- First gear of a servo's reduction, fixed on the shaft of a small brushed motor.
- Motor shaft: 1.5 mm, knurled, 3.7 mm out of the motor's front face (the datum). A 5 mm nose around it is 1.4 mm high.
- Mating wheel: 50 teeth, module 0.3, 20 degrees, profile shift -0.3, 9.05 mm away. Its teeth lie 2.3 to 3.2 mm above the datum, and it floats 0.25 mm along its axis.
- Ratio wanted: 5:1.
- The pinion enters through a 5 mm hole when the motor is fitted, and a fixed roof lies 4 mm above the datum.
- 16,000 rpm free, 4.2 mN m at stall, greased.
- 100,000 a year.

A ratio of 5:1 on 50 teeth fixes ten teeth. Their tip circle is 3.78 mm, which passes the 5 mm hole.

The load is light: 4.2 mN m at 1.5 mm radius is 2.8 N. Free-cutting brass carries that, so the pinion is turned from rod and hobbed.

The weak place is the ring between bore and tooth roots. A profile shift of +0.3 raises the root circle from 2.25 to 2.43 mm and leaves 0.49 mm around the 1.45 mm bore. It also reduces undercut and matches the wheel's -0.3. The bore is 0.05 mm under the shaft, for a press fit on the knurl, and is chamfered where the shaft enters.

The pinion is 1.9 mm long. Set flush with the shaft's end, it clears the motor's nose by 0.4 mm and overlaps the wheel by 0.5 mm on each side, more than the wheel's float.

The part in CadQuery (millimetres):

```python
"""Motor pinion; z = 0 is its end toward the motor, 1.8 mm above the motor's front face."""

import math
import cadquery as cq

STAGES = [(0.3, 10, 50), (0.3, 11, 49), (0.3, 12, 48), (0.4, 13, 42)]  # module, pinion, wheel; from the motor on
SHIFT, BACKLASH = 0.3, [0.03, 0.03, 0.015, 0.015]  # pinions +, wheels -; backlash a gear, by stage
EDGE = 0.15
MOTOR_PINION_FACE = 1.9
MOTOR_PINION_BORE = 1.45


def tip_d(module, teeth, shift):
    return module * (teeth + 2 + 2 * shift)


def root_d(module, teeth, shift):
    return module * (teeth - 2.5 + 2 * shift)


def tooth_form(module, teeth, shift, backlash, angle=20):
    """An involute gear's outline with a tooth on +x."""
    alpha, pitch_r = math.radians(angle), module * teeth / 2
    base_r = pitch_r * math.cos(alpha)
    root_r, tip_r = root_d(module, teeth, shift) / 2, tip_d(module, teeth, shift) / 2
    thickness = module * (math.pi / 2 + 2 * shift * math.tan(alpha)) - backlash
    low_r = max(base_r, root_r)
    mid_r = (low_r + tip_r) / 2

    def involute(a):
        return math.tan(a) - a

    def flank(r, k, side):
        half = thickness / (2 * pitch_r) + involute(alpha) - involute(math.acos(min(base_r / r, 1)))
        turn = 2 * math.pi * k / teeth + side * half
        return r * math.cos(turn), r * math.sin(turn)

    outline = cq.Workplane("XY").moveTo(*flank(root_r, 0, -1))
    for k in range(teeth):
        if k > 0:
            outline = outline.lineTo(*flank(root_r, k, -1))
        if root_r < base_r:
            outline = outline.lineTo(*flank(base_r, k, -1))
        outline = (
            outline.threePointArc(flank(mid_r, k, -1), flank(tip_r, k, -1))
            .lineTo(*flank(tip_r, k, 1))
            .threePointArc(flank(mid_r, k, 1), flank(low_r, k, 1))
        )
        if root_r < base_r:
            outline = outline.lineTo(*flank(root_r, k, 1))
    return outline.close()


def pinion_form(stage):
    module, teeth, _ = STAGES[stage]
    return tooth_form(module, teeth, SHIFT, BACKLASH[stage])


gear = (
    pinion_form(0)
    .extrude(MOTOR_PINION_FACE)
    .faces(">Z")
    .workplane(origin=(0, 0, 0))
    .hole(MOTOR_PINION_BORE)
    .edges(cq.selectors.NearestToPointSelector((0, 0, 0)))
    .chamfer(EDGE)
)

result = gear
```
